A mitre wheel in a robot's wrist must be set along its shaft, in each wrist separately, until the play between the teeth is 0.03 mm. The wheel has 32 teeth with a 20° pressure angle, and its back face, from 50 to 73 mm across, nominally stands 1 mm from a bearing's inner ring, which reaches from 65 to 76 mm across and has the outer ring close round it. A 50 mm shaft and eight M3 screws on a 57 mm circle pass through the gap, and the screws clamp wheel and ring together across whatever fills it. The wrists are greased and sealed, and 400 are built a year.

What fills the gap has to be flat, hard to squeeze and easy to bring to an exact thickness. A steel ring does this: cut by laser from 1.5 mm DC01 sheet, tumbled, and ground to the size that its own wrist needs, nominally 1 mm. The model shows the ground ring; the sheet is thicker because grinding only takes off, and some wrists need more than 1 mm.

Moving a mitre wheel along its shaft by 0.01 mm changes the play by about 2 × tan 20° × sin 45° × 0.01 = 0.005 mm, so grinding to a hundredth is fine enough for the 0.03 mm asked.

The outside is 72 mm. That gives a contact 3.5 mm wide on the bearing's inner ring and stays clear of the outer one. The bore is 50.4 mm, loose on the shaft, because the wheel centres itself. Eight 3.4 mm holes pass the screws and leave 1.6 mm of steel toward the bore.

The model, in CadQuery:

```python
"""Bevel shim."""

import cadquery as cq

CLEAR = {3: 3.4, 4: 4.5, 5: 5.5, 6: 6.6, 8: 9, 10: 11}
SHIM_T = 1
SPINDLE_TUBE = 50
BEVEL_BOLTS = 57
TOOL_D = 72

DRIVEN_SHIM = (TOOL_D, SPINDLE_TUBE + 0.4, BEVEL_BOLTS, 8, 3)


def shim(outside, bore, circle, count, screw, thickness):
    return (
        cq.Workplane("XY")
        .circle(outside / 2)
        .circle(bore / 2)
        .polarArray(circle / 2, 0, 360, count)
        .circle(CLEAR[screw] / 2)
        .extrude(thickness)
    )


result = shim(*DRIVEN_SHIM, SHIM_T)
```
